In a peristaltic pump, three rollers turn between two end plates on a common shaft. Design the end plate; one design serves both ends.
- Shaft: seat of 12.03 mm with a tapered lead-in, and a 14 mm shoulder on the roller side.
- Roller pins: ground to 3.995 mm, parallel to the shaft, at 15.5 mm radius and 120° apart. Pins and shaft must hold without other fasteners.
- Rollers are 16 mm in diameter and press a tube against a bed at 25.9 mm radius. The plate must stay clear of that bed.
- Between the shoulder and the next bearing there are 4.5 mm.
- Load: 175 N on one roller, shared by its two ends; torque up to 1.9 N m.
- Liquid from a split tube may reach it.
- 6,000 a year.

A flat plate with four holes is a laser part, cut from 3 mm 304 sheet, which stands a wet head. Laser edges are too rough for press fits, so the holes are cut small and then finished to size.

The shaft's bore is 12.00 mm, a 0.03 mm press on the 12.03 seat. The pin holes are 3.97 mm, 0.025 under the pins. Both grip without screws or welds.

Three millimetres leaves 1.5 mm to the bearing behind. Each pin end carries 88 N, and 88 / (4 × 3) = 7 MPa in the hole is little.

The outside diameter is 42 mm. That leaves 3.5 mm of metal outside each pin hole, while the rim stays 2.5 mm below the rollers' outermost line at 23.5 mm radius and well clear of the bed. The part is symmetrical front to back, so it can't be fitted the wrong way round.

The model, in OpenSCAD:

```openscad
// Rotor disc.

$fn = 96;

ROLLER_R = 15.5;
DISC_D = 42;
DISC_T = 3;
DISC_SEAT = 12;
ROLLER_BEARING = [4, 9, 4, 5.6];
PIN_HOLE = ROLLER_BEARING[0] - 0.03;
ROLLERS = [for (a = [90, 210, 330]) ROLLER_R * [cos(a), sin(a)]];
eps = 0.01;

module hole(d) {
    translate([0, 0, -eps])
        cylinder(d = d, h = DISC_T + 2 * eps);
}

module disc() {
    difference() {
        cylinder(d = DISC_D, h = DISC_T);
        hole(DISC_SEAT);
        for (p = ROLLERS)
            translate(p) hole(PIN_HOLE);
    }
}

disc();
```
